Design the fixed blade of spring-opened poultry shears, 200,000 a year. From the pivot, with y toward the tips and the sliding face at z = 0, the other blade's edge runs through (0.6, 44), (-0.8, 67) and (0.7, 92), with a bone notch behind y = 44. An M6 pivot screw is fixed in this blade. A ring spring of 1.5 mm wire, 18.1 mm outside and 4.54 mm high, lies half in each blade round a hub, with one tangential leg 9 mm long in each. A 4 mm stop pin sits 14.5 mm out at -27 degrees and takes 1,380 N. A latch rivet with a 4.9 mm shoulder turns at (0.5, -21.2); its lobe, reaching 3.5 mm from the axis and 1.5 mm into the face, points to 130 degrees when latched and must stop after 26 degrees, at 156. A plastic finger loop, its inner bar at x = -5 to 15, is moulded round the rear end. The hand pulls there with 200 N at y = -100. The blade cuts wet skin, scrapes fish scales and goes in the dishwasher.

It must hold an edge and survive the dishwasher, so I take 420 stainless, blanked from strip, machined soft, hardened, ground on face and edge, and bowed last. The spring sets the thickness: half its height needs a 2.35 mm groove, and 3.2 mm leaves 0.85 mm under it.

The tang is one piece with the blade and narrows to 6.8 mm near y = -49. There 200 N gives 200 x 51/(3.2 x 6.8²/6), about 415 MPa, which hardened 420 bears. Two round notches key it to the plastic, and a spur reaches into the root of the loop's outer bar.

An ear carries the stop pin with about 2 mm of wall round it. The rivet's hole is 5 mm, and a 1.8 mm deep pocket beside it catches the lobe. The edge has a 35 degree bevel and 40 teeth, 0.3 mm deep at 1.5 mm pitch, to grip wet skin. Twenty scallops at 3.7 mm pitch along the back scrape scales.

Two flat blades part toward the tips as they cut. So after grinding, the tip is bowed 0.2 mm toward the other blade, from y = 45 on, and I ask the other blade's designer for the same bow, so that they spring flat against each other. The model shows the blade sprung flat; lying free, its tip stands 0.2 mm above z = 0.

The model, in CadQuery:

```python
"""Rear blade."""

import math
import cadquery as cq

BLADE_T = 3.2
EDGE_STOCK = 0.5  # the blanks reach so far past the cutting edges, and the bevels take it off
SET, SET_FROM = 0.2, 45  # after grinding, the tip is bowed so far toward the other blade (+z), from this y on; it is drawn sprung flat
REAR_BEVEL = 35
REAR_EDGE = [(0.6, 91.3, 0.8), (-5.4, 55, 250), (-5.7, 17, 8)]
REAR_RUN_OUT = (-21, 4, 0)  # where the rear bevel leaves the blade
TEETH, TOOTH_PITCH, TEETH_FROM = 40, 1.5, 9  # they grip skin and bone, and begin so far from the rear tip
GULLET_R, GULLET_DEPTH, GULLET_BEVEL = 0.8, 0.3, 45
REAR_SHOULDER = [(-14.2, 5, 15)]
REAR_SPUR = [(-14.2, -42.5, 12), (-20.6, -52.8, 1.8), (-17.2, -55, 1.8), (-11.3, -43.5, 7)]  # stiffens the root of the loop's outer bar
REAR_TANG = [(2.7, -47.5, 11), (3.4, -72, 60), (-0.5, -111, 3), (9, -112, 3), (12.6, -78, 120), (10.8, -53, 25), (4.8, -42.6, 8)]
REAR_EAR = [(8.6, -14.7, 4), (18.8, -8.8, 4)]  # carries the stop pin behind the front shank
REAR_SHANK = [(1.6, -28.6, 5), (5.2, -23, 8), *REAR_EAR, (9.1, 8.8, 5)]
REAR_TIP = (4.1, 91, 0.8)
SCALLOPS, SCALLOP_PITCH, SCALLOP_FROM = 20, 3.7, 13
SCALLOP_ARC = (270.4, 66, 267)  # centre and radius of the arc that they lie on
SCALLOP_CREST, SCALLOP_ROOT = (0.3, 2.5), (-0.65, 1)  # corner's offset from the arc, radius
KEY_D = 4.2
REAR_KEYS = [(1, -91), (10.5, -103)]
WIRE = 1.5
LEG = 9
LEGS_AT = 168  # where both legs leave the coil, in degrees round the pivot
HUB_R, GROOVE_W, GROOVE_DEPTH, GROOVE_FILLET = 7.1, 3.2, 2.35, 0.25
SLOT_R = HUB_R + WIRE - GROOVE_W / 2  # the leg bears on the slot's outer wall
SLOT_FROM, SLOT_TO = 5.3, LEG + 0.3
PIN_D = 4
PIN_R = 14.5
PIN_ANGLE = -27
PIN_AT = (PIN_R * math.cos(math.radians(PIN_ANGLE)), PIN_R * math.sin(math.radians(PIN_ANGLE)))
THREAD = 6
RIVET_AT = (0.5, -21.2)
RIVET_HOLE = 5
RIVET_D = RIVET_HOLE - 0.1
LATCH_FREE = 26  # degrees
LOBE, POCKET = (RIVET_D / 2, 0.9, 2.6), (RIVET_HOLE / 2, 1.6, 2.5)  # radius round the axis, radius of the nose, distance between the two
LOBE_ANGLE = 130
POCKET_DEPTH = 1.8
LOBE_SWING = math.degrees(math.acos((POCKET[0] - POCKET[1]) / POCKET[2]) - math.acos((POCKET[0] - LOBE[1]) / LOBE[2]))  # to each side of the pocket's middle
POCKET_ANGLE = LOBE_ANGLE + LATCH_FREE - LOBE_SWING


def rounded(corners, close=True):
    """The line through corners (x, y, radius)."""
    around = corners[-1:] + corners + corners[:1] if close else corners
    bends = []
    for before, corner, after in zip(around, around[1:], around[2:]):
        place, r = cq.Vector(corner[:2]), corner[2]
        back = (cq.Vector(before[:2]) - place).normalized()
        on = (cq.Vector(after[:2]) - place).normalized()
        half = back.getAngle(on) / 2
        reach = r / math.tan(half)
        middle = place + (back + on).normalized() * (r / math.sin(half) - r)
        bends.append((place + back * reach, middle, place + on * reach))

    start = bends[-1][2] if close else cq.Vector(corners[0][:2])
    line = cq.Workplane("XY").moveTo(start.x, start.y)
    for begin, middle, end in bends:
        line = line.lineTo(begin.x, begin.y).threePointArc(middle, end)
    return line.close() if close else line.lineTo(*corners[-1][:2]).wire()


def drawn_on(edge, before, after):
    """An edge carried straight on past its ends, where its bevel runs out."""
    def past(end, inner, by):
        p = cq.Vector(end[:2]) + (cq.Vector(end[:2]) - cq.Vector(inner[:2])).normalized() * by
        return p.x, p.y, 0
    return [past(edge[0], edge[1], before), *edge[1:-1], past(edge[-1], edge[-2], after)]


def with_stock(outline, edge):
    """A blank's outline: the sides along the cutting edge lie further out."""
    blank = []
    for before, corner, after in zip(outline[-1:] + outline, outline, outline[1:] + outline):
        come, go = ((cq.Vector(b[:2]) - cq.Vector(a[:2])).normalized() for a, b in ((before, corner), (corner, after)))
        place = cq.Vector(corner[:2])
        if corner in edge:
            place += (come * float(after in edge) - go * float(before in edge)) * (EDGE_STOCK / come.cross(go).z)
        blank.append((place.x, place.y, corner[2]))
    return blank


def scallop(k):
    """Corner k of the scalloped back: crests and roots in turn."""
    (x0, y0, r), (offset, radius) = SCALLOP_ARC, (SCALLOP_CREST, SCALLOP_ROOT)[k % 2]
    y = SCALLOP_FROM + k * SCALLOP_PITCH / 2
    return x0 - math.sqrt(r**2 - (y - y0) ** 2) + offset, y, radius


REAR_OUTLINE = REAR_EDGE + REAR_SHOULDER + REAR_SPUR + REAR_TANG + REAR_SHANK + [scallop(k) for k in range(2 * SCALLOPS + 1)] + [REAR_TIP]
REAR_BLANK = with_stock(REAR_OUTLINE, REAR_EDGE)


def gullets():
    """The centres of the hollows between the teeth, just outside the rear edge."""
    edge = rounded(REAR_EDGE, close=False).val()
    centres = []
    for k in range(TEETH + 1):
        u = (TEETH_FROM + k * TOOTH_PITCH) / edge.Length()
        way = edge.tangentAt(u)
        centres.append(edge.positionAt(u) + cq.Vector(way.y, -way.x, 0) * (GULLET_R - GULLET_DEPTH))
    return centres


def across(edge):
    """The plane square to the start of an edge: x into the metal, y up."""
    way = cq.Vector(edge[1][:2]) - cq.Vector(edge[0][:2])
    return cq.Plane(origin=(*edge[0][:2], 0), xDir=cq.Vector(0, 0, 1).cross(way), normal=way)


def lobe(r, nose_r, nose_at):
    """A circle that is drawn out along x to a round nose."""
    turn = math.acos((r - nose_r) / nose_at)
    x, y = r * math.cos(turn), r * math.sin(turn)
    nose_x, nose_y = nose_at + nose_r * math.cos(turn), nose_r * math.sin(turn)
    return (
        cq.Workplane("XY")
        .moveTo(x, -y)
        .lineTo(nose_x, -nose_y)
        .threePointArc((nose_at + nose_r, 0), (nose_x, nose_y))
        .lineTo(x, y)
        .threePointArc((-r, 0), (x, -y))
        .close()
    )


def spring_seat():
    """A cutter for the ring groove and for the slot that leaves it on a tangent."""
    floor = cq.Workplane("XY", origin=(0, 0, -GROOVE_DEPTH))
    ring = floor.circle(HUB_R + GROOVE_W).circle(HUB_R).extrude(2 * GROOVE_DEPTH)
    slot = (
        cq.Workplane("XY", origin=(SLOT_R, (SLOT_FROM + SLOT_TO) / 2, -GROOVE_DEPTH))
        .slot2D(SLOT_TO - SLOT_FROM + GROOVE_W, GROOVE_W, 90)
        .extrude(2 * GROOVE_DEPTH)
    )
    seat = ring.union(slot).faces("<Z").edges().fillet(GROOVE_FILLET)
    return seat.rotate((0, 0, 0), (0, 0, 1), LEGS_AT)


def bevel(edge, angle):
    """A cutter that slopes down into the metal from a cutting edge on z = 0."""
    slope, low = math.tan(math.radians(angle)), -(BLADE_T + 0.1)
    return (
        cq.Workplane(across(edge))
        .polyline([(-1, slope), (-low / slope, low), (-1, low)])
        .close()
        .sweep(rounded(edge, close=False))
    )


def make_rear_blade():
    part = (
        rounded(REAR_BLANK)
        .extrude(-BLADE_T)
        .pushPoints([(0, 0)])
        .hole(THREAD)
        .pushPoints(REAR_KEYS)
        .hole(KEY_D)
        .cut(spring_seat())
        .cut(bevel(drawn_on(REAR_EDGE + [REAR_RUN_OUT], 4, 0), REAR_BEVEL))
    )

    gullet_low_r = GULLET_R + 1 / math.tan(math.radians(GULLET_BEVEL))
    cones = [cq.Solid.makeCone(gullet_low_r, GULLET_R, 1, cq.Vector(p.x, p.y, -1)) for p in gullets()]
    part = part.newObject([part.val().cut(*cones)])

    pocket = (
        lobe(*POCKET)
        .extrude(-POCKET_DEPTH)
        .rotate((0, 0, 0), (0, 0, 1), POCKET_ANGLE)
        .translate((*RIVET_AT, 0))
    )
    return (
        part.pushPoints([RIVET_AT])
        .hole(RIVET_HOLE)
        .cut(pocket)
        .pushPoints([PIN_AT])
        .hole(PIN_D)
    )


result = make_rear_blade()
```
